In each of a robot vacuum's two wheel gearboxes, one double gear passes the drive to the axle gear. It turns on a fixed 2 mm steel pin, with 9.9 mm between the faces that hold it endways. A 12-tooth pinion, 4.5 mm wide with a profile shift of +0.3, drives it from 18.3 mm away. It drives the 49-tooth axle gear, 6 mm wide with a shift of -0.3, also at 18.3 mm. All teeth are module 0.6 with a 20 degree pressure angle. The axle gear sees 0.7 N m when the wheel stalls. The box is greased for life, and 120,000 of these gears are needed a year.

Both centre distances fit 61 teeth at module 0.6, so the gear has a 49-tooth wheel and a 12-tooth pinion. Twelve teeth would be undercut without a shift; +0.3 cures that, and the mating wheel's -0.3 keeps the distance.

The pinion is the weak point. At stall it carries 0.7 / 0.0147 = 48 N. Over the axle gear's 6 mm that is about 44 MPa, below acetal's yield of some 65 MPa. The pinion is 6.5 mm long, because the first 0.5 mm is the gap between the two wheels. The 49-tooth wheel sees a quarter of the torque, so 3 mm is wide enough.

It is injection moulded in acetal, which slides well on steel. The 2.2 mm bore runs on the pin with 0.2 mm of play, and the 9.5 mm length leaves 0.4 mm endways. A 1 mm recess in the wheel's face evens out the wall. The gate lies beside the bore, so that the rim comes out round.

The part in CadQuery (millimetres):

```python
"""Output cluster. Its wide pinion drives the axle gear."""

import math
import cadquery as cq

MODULE, PRESSURE, BACKLASH, SHIFT = 0.6, 20, 0.05, 0.3
Z_PINION = 12
Z_WHEEL = 49
WHEEL_FACE = 3
AXLE_FACE = 6
GEAR_GAP = 0.5
GEAR_PIN = 2


def polar(r, angle):
    return r * math.cos(math.radians(angle)), r * math.sin(math.radians(angle))


def teeth(count, shift=0):
    """An involute outline with a tooth on +x."""
    alpha, pitch = math.radians(PRESSURE), MODULE * count / 2
    base, tip, root = pitch * math.cos(alpha), pitch + MODULE * (1 + shift), pitch - MODULE * (1.25 - shift)

    def half(r):
        rolled = math.acos(min(base / r, 1))
        thick = (math.pi / 2 + 2 * shift * math.tan(alpha)) / count - BACKLASH / (2 * pitch)
        return math.degrees(thick + math.tan(alpha) - alpha - math.tan(rolled) + rolled)

    foot = base if base > root + 0.1 else root
    middle, pitch_angle = (foot + tip) / 2, 360 / count
    outline = cq.Workplane("XY").moveTo(*polar(foot, -half(foot)))
    for k in range(count):
        a = k * pitch_angle
        outline = (
            outline.threePointArc(polar(middle, a - half(middle)), polar(tip, a - half(tip)))
            .lineTo(*polar(tip, a + half(tip)))
            .threePointArc(polar(middle, a + half(middle)), polar(foot, a + half(foot)))
        )
        if foot > root:
            outline = outline.lineTo(*polar(root, a + half(root))).lineTo(*polar(root, a + pitch_angle - half(root)))
        outline = outline.lineTo(*polar(foot, a + pitch_angle - half(foot)))
    return outline.close()


face = AXLE_FACE + GEAR_GAP

wheel = teeth(Z_WHEEL, -SHIFT).extrude(WHEEL_FACE)
pinion = teeth(Z_PINION, SHIFT).extrude(face).translate((0, 0, WHEEL_FACE))

# Ring pocket under the wheel, 1 deep with 10 degrees of draft
slope = math.tan(math.radians(10))
pocket = (
    cq.Workplane("XZ")
    .polyline([(8 / 2, 0), (23 / 2, 0), (23 / 2 - slope, 1), (8 / 2 + slope, 1)])
    .close()
    .revolve(360, (0, 0), (0, 1))
)

bore = cq.Workplane("XY").circle((GEAR_PIN + 0.2) / 2).extrude(WHEEL_FACE + face)

result = wheel.union(pinion).cut(pocket).cut(bore)
```
